Between motor and electronics of an 80 mm robot joint, one plate holds the shaft's rear bearing and the circuit board. Heights run from the cover's joint face toward the motor.
- Housing: seats at 6.5, bore 69; M2.5 screws from the rear on a 74 circle at 65.5°, 117.5°, 245.5°, 297.5°; 2 mm dowel at 200°.
- Bearing 10 x 22 x 6 from 10 to 16, under 80 N of thrust both ways.
- Rotor: 37 mm inside from 12.4 up; shaft collar at 19. Winding links, 49 to 60 across, come down to 8.6.
- A hexagon nut under the bearing, 13 mm across flats and 15 across corners, is tightened from the rear.
- Board: 66 mm, seated at 2.5; M2.5 on a 61 circle at 80°, 150°, 215°, 325°; parts on its motor side need 3 mm, plus 0.5 for a shield.
- Cover: 69 bore, M2.5 on the 74 circle at 111°, 157°, 291°, 337°.
- An 11.6 x 5.2 plug passes at x = 28.5.
- 1,200 a year.

Thrust in both directions means the bearing must be trapped, not just seated. It rests on a shoulder at 10, and a circlip groove lies above it at 16. The 27 mm boss around it ends at 18.7, so it fits inside the rotor and stays 0.3 mm below the shaft's collar.

The plate is turned from 6061-T6, with the 22.006 mm seat and the 68.98 mm housing pilot in one chucking, so the rotor stays centred in the stator. Milling follows.

- The web is 2 mm thick and its top lies at 8, 0.6 mm clear of the winding links.
- Ledges at 2.5 carry the board's screws; pockets between them go down to 6 and give 3.5 mm for parts and shield.
- A 19.5 mm hole lets a thin socket reach the nut.
- A 16 x 7 mm slot passes the plug.
- Counterbores sink the housing screws below the cover's face. Beside two cover threads they leave only 0.5 mm of wall.

The model, in CadQuery:

```python
"""Rear plate."""

import math
import cadquery as cq

OD = 80
EDGE = 0.3  # broken edges, which mark the seams
LEAD = 0.5  # lead-in of the bearing's seat
COVER_H = 7.5
PLATE_H = 6.5
FIXED_PCD = 74
PLATE_SCREW_ANGLES = (65.5, 117.5, 245.5, 297.5)  # screws into the housing, sunk from the rear
COVER_SCREW_ANGLES = (111, 157, 291, 337)
M25 = (2.5, 0.45)
M25_CLEAR = 2.9
STATOR_SEAT = 69
REAR_BEARING = (10, 22, 6)
CLIP_GROOVE_D = 23
CLIP_GROOVE_W = 1.1
CLIP_LAND = 1.6
SEAT_PLAY = 0.006
SLIP = 0.02
REAR_SEAT_D = REAR_BEARING[1] + SEAT_PLAY
HOLDER_H = 3.85
SENSOR_GAP = 2
PILOT_H = 1.5
BOSS_FILLET = 1
SPIGOT_D, BOARD_ROOM_D, BOARD_SEAT, PLATE_FLOOR, EAR_D, EAR_GAP_W, EAR_ARC = 69, 67, 2.5, 6, 56, 10, 17
PLATE_BOSS_D, PLATE_BORE, PLATE_SINK_D, PLATE_SINK_H = 27, 19.5, 4.8, 3.8
DOWEL_ANGLE = 200
DOWEL_D = 2
LEAD_R, LEAD_SLOT_L, LEAD_SLOT_W = 28.5, 16, 7  # the slot lies on the x axis, and passes the motor plug
BOARD_PCD = 61
BOARD_SCREW_ANGLES = (80, 150, 215, 325)
CHIP_H = 1.65
Z_PLATE = COVER_H
Z_BOARD = Z_PLATE + BOARD_SEAT
Z_HOLDER = Z_BOARD + CHIP_H + SENSOR_GAP
Z_REAR = Z_HOLDER + HOLDER_H
REAR_SEAT = Z_REAR - Z_PLATE
CLIP_Z = REAR_SEAT + REAR_BEARING[2]
PLATE_TOP = CLIP_Z + CLIP_GROOVE_W + CLIP_LAND


def polar(r, angle):
    return r * math.cos(math.radians(angle)), r * math.sin(math.radians(angle))


def around(pcd, angles):
    """Points on a bolt circle."""
    return [polar(pcd / 2, a) for a in angles]


def section(*corners):
    """Half section of a round piece, from diameters and heights."""
    return cq.Workplane("XZ").polyline([(d / 2, z) for d, z in corners]).close()


def rims(piece, *corners):
    """The round edges at these diameters and heights."""
    return piece.edges("%CIRCLE").filter(
        lambda e: any(abs(2 * e.radius() - d) < 1e-4 and (e.Center() - cq.Vector(0, 0, z)).Length < 1e-4 for d, z in corners)
    )


def ear_gaps():
    """First and last angle of each pocket between the ears that carry the board."""
    ears = [*BOARD_SCREW_ANGLES, BOARD_SCREW_ANGLES[0] + 360]
    return [(a + EAR_ARC, b - EAR_ARC) for a, b in zip(ears, ears[1:])]


def ear_pocket(first, last):
    """Pocket between two ears, an arc-shaped slot with round ends."""
    outer = BOARD_ROOM_D / 2
    inner = outer - EAR_GAP_W
    middle = (outer + inner) / 2
    tip_r = math.hypot(middle, EAR_GAP_W / 2)
    tip_angle = math.degrees(math.atan2(EAR_GAP_W / 2, middle))
    half_way = (first + last) / 2
    return (
        cq.Workplane("XY", origin=(0, 0, BOARD_SEAT))
        .moveTo(*polar(outer, first))
        .threePointArc(polar(outer, half_way), polar(outer, last))
        .threePointArc(polar(tip_r, last + tip_angle), polar(inner, last))
        .threePointArc(polar(inner, half_way), polar(inner, first))
        .threePointArc(polar(tip_r, first - tip_angle), polar(outer, first))
        .close()
        .extrude(PLATE_FLOOR - BOARD_SEAT)
    )


pilot, spigot, web, seat = STATOR_SEAT - SLIP, SPIGOT_D - 2 * SLIP, PLATE_H + PILOT_H, REAR_SEAT_D
plate = section(
    (BOARD_ROOM_D, -PILOT_H), (spigot, -PILOT_H), (spigot, 0), (OD, 0), (OD, PLATE_H), (pilot, PLATE_H), (pilot, web), (PLATE_BOSS_D, web), (PLATE_BOSS_D, PLATE_TOP),
    (seat, PLATE_TOP), (seat, CLIP_Z + CLIP_GROOVE_W), (CLIP_GROOVE_D, CLIP_Z + CLIP_GROOVE_W), (CLIP_GROOVE_D, CLIP_Z), (seat, CLIP_Z), (seat, REAR_SEAT),
    (PLATE_BORE, REAR_SEAT), (PLATE_BORE, PLATE_FLOOR), (EAR_D, PLATE_FLOOR), (EAR_D, BOARD_SEAT), (BOARD_ROOM_D, BOARD_SEAT),
).revolve(360, (0, 0, 0), (0, 1, 0))
plate = rims(plate, (OD, 0), (OD, PLATE_H), (spigot, -PILOT_H), (pilot, web), (PLATE_BOSS_D, PLATE_TOP)).chamfer(EDGE)
plate = rims(plate, (seat, PLATE_TOP)).chamfer(LEAD)
plate = rims(plate, (PLATE_BOSS_D, web)).fillet(BOSS_FILLET)
for first, last in ear_gaps():
    plate = plate.cut(ear_pocket(first, last))

# way for the motor leads
plate = plate.cut(
    cq.Workplane("XY", origin=(0, 0, PLATE_FLOOR))
    .pushPoints([(LEAD_R, 0)])
    .slot2D(LEAD_SLOT_L, LEAD_SLOT_W, 90)
    .extrude(web - PLATE_FLOOR)
)

# seen from the rear, the angles run the other way
rear = cq.Workplane(cq.Plane(origin=(0, 0, 0), xDir=(1, 0, 0), normal=(0, 0, -1)))
plate = (
    plate.copyWorkplane(rear)
    .pushPoints(around(FIXED_PCD, [-a for a in PLATE_SCREW_ANGLES]))
    .cboreHole(M25_CLEAR, PLATE_SINK_D, PLATE_SINK_H)
)
front = cq.Workplane("XY", origin=(0, 0, web))
plate = (
    plate.copyWorkplane(front)
    .pushPoints(around(FIXED_PCD, COVER_SCREW_ANGLES) + around(BOARD_PCD, BOARD_SCREW_ANGLES))
    .hole(M25[0])
)
plate = plate.copyWorkplane(front).pushPoints([polar(FIXED_PCD / 2, DOWEL_ANGLE)]).hole(DOWEL_D)

result = plate
```
